Turning at up to 3,400 rpm, this wheel takes the drive from a servo's motor: a brass pinion of 8 teeth, module 0.3, 20°, shifted out by 0.5, on an axis 6.9 mm away that may scatter by nearly 0.1 mm. It must carry, without slip, a steel pinion of 9 teeth (module 0.3, 3.55 mm across the tips) that stands on a fixed post, 2.9 mm across and 0.9 high, in a well 12.1 mm wide with round ends. From the well's floor, the motor's pinion reaches up to 1.05 mm, a fixed part overhangs the rim at 1.25 mm, and another wheel passes at 2.05 mm. The wheel is lowered 0.5 mm off its axis, away from the motor's pinion, and slid home under the overhang; the well is longer by as much. The worst case is a stall: 2.5 N at the teeth and 13 mN m into the steel pinion. Quiet running counts; 30,000 yearly.

Speed and noise matter more here than load, so the wheel is acetal, moulded straight round the steel pinion. The pinion's own teeth key it. The hub grips 0.6 mm of their length, and 13 mN m presses on them with about 3 MPa.

Centres of 6.9 mm leave 38 teeth. A shift of -0.47 answers the driver's, and thinning by 0.065 mm gives backlash that takes up most of the axes' scatter. The root fillets are 0.15 mm, since one tooth loaded at its tip sees 6 x 2.5 x 0.53 / (0.8 x 0.44²) = 51 MPa.

The rim is 11.7 mm across and 0.8 mm thick, which leaves 0.2 mm below it and 0.25 mm under the overhang. A recess 4 mm wide and 0.7 mm deep clears the post by 0.55 mm all round, enough for the slide of 0.5 mm. The hub rises only 0.5 mm over the web, because it must pass under the wheel above, which it clears by 0.55 mm. The gate sits on the web beside it, where its stub has 1.05 mm.

CAD program (build123d, mm):

```python
"""First wheel. Moulded round the steel pinion, whose teeth key it; the fixed post enters the recess below. z = 0 is the wheel's underside, 0.2 mm above the well's floor."""

from collections import namedtuple
from math import acos, cos, degrees, pi, radians, sin, tan
from build123d import *

INSIDE_R = 0.3
Gear = namedtuple("Gear", "module teeth shift thinning tip_d face pressure_angle root_fillet", defaults=[20, 0.35])
FIRST_WHEEL = Gear(0.3, 38, -0.47, 0.065, 11.7, 0.8, root_fillet=0.5)
FIRST_PINION = Gear(0.3, 9, 0.5, 0, 3.55, 2.2)
FIRST_HUB_D, FIRST_HUB_H, FIRST_RECESS_D, FIRST_RECESS_H = 5.6, 1.3, 4, 0.7  # the hub is low, so that it passes under the wheel above; the gate sits on the web beside it
UP = (Align.CENTER, Align.CENTER, Align.MIN)


def half_tooth(gear):
    return 180 / gear.teeth


def root_d(gear):
    return gear.module * (gear.teeth - 2.5 + 2 * gear.shift)


def gear_outline(gear):
    """Involute spur gear with one tooth on +x."""
    pitch_r = gear.module * gear.teeth / 2
    angle = radians(gear.pressure_angle)
    base_r, root_r, tip_r = pitch_r * cos(angle), root_d(gear) / 2, gear.tip_d / 2
    thickness = gear.module * (pi / 2 + 2 * gear.shift * tan(angle)) - gear.thinning

    def flank(r, side, tooth, aside=0):
        roll = acos(min(base_r / r, 1))
        half = thickness / (2 * pitch_r) + tan(angle) - angle - tan(roll) + roll + aside / r
        return polar(r, 360 * tooth / gear.teeth + side * degrees(half))

    root_gap = (Vector(flank(root_r, 1, 0)) - Vector(flank(root_r, -1, 1))).length
    fillet_r = min(gear.root_fillet * gear.module, 0.44 * root_gap)
    bulge = fillet_r * (1 - cos(pi / 4))
    foot_r = max(base_r, root_r + fillet_r)
    with BuildSketch() as outline:
        with BuildLine():
            for tooth in range(gear.teeth):
                for side in (-1, 1):
                    ThreePointArc(*(flank(r, side, tooth) for r in (foot_r, (foot_r + tip_r) / 2, tip_r)))
                    if foot_r == base_r:
                        Line(flank(root_r + fillet_r, side, tooth), flank(base_r, side, tooth))
                    ThreePointArc(flank(root_r + fillet_r, side, tooth), flank(root_r + bulge, side, tooth, bulge), flank(root_r, side, tooth, fillet_r))
                ThreePointArc(flank(tip_r, -1, tooth), flank(tip_r, 0, tooth), flank(tip_r, 1, tooth))
                ThreePointArc(flank(root_r, 1, tooth, fillet_r), flank(root_r, 0, tooth + 0.5), flank(root_r, -1, tooth + 1, fillet_r))
        make_face()
    return outline.sketch


def polar(r, angle):
    return r * cos(radians(angle)), r * sin(radians(angle))


with BuildPart() as wheel:
    extrude(gear_outline(FIRST_WHEEL), amount=FIRST_WHEEL.face)
    Cylinder(FIRST_HUB_D / 2, FIRST_HUB_H, align=UP)
    fillet(wheel.faces().filter_by(Plane.XY).sort_by(Axis.Z)[1].inner_wires()[0].edges(), INSIDE_R)
    extrude(gear_outline(FIRST_PINION).rotate(Axis.Z, half_tooth(FIRST_PINION)), amount=FIRST_HUB_H, mode=Mode.SUBTRACT)
    Cylinder(FIRST_RECESS_D / 2, FIRST_RECESS_H, align=UP, mode=Mode.SUBTRACT)

result = wheel.part
```
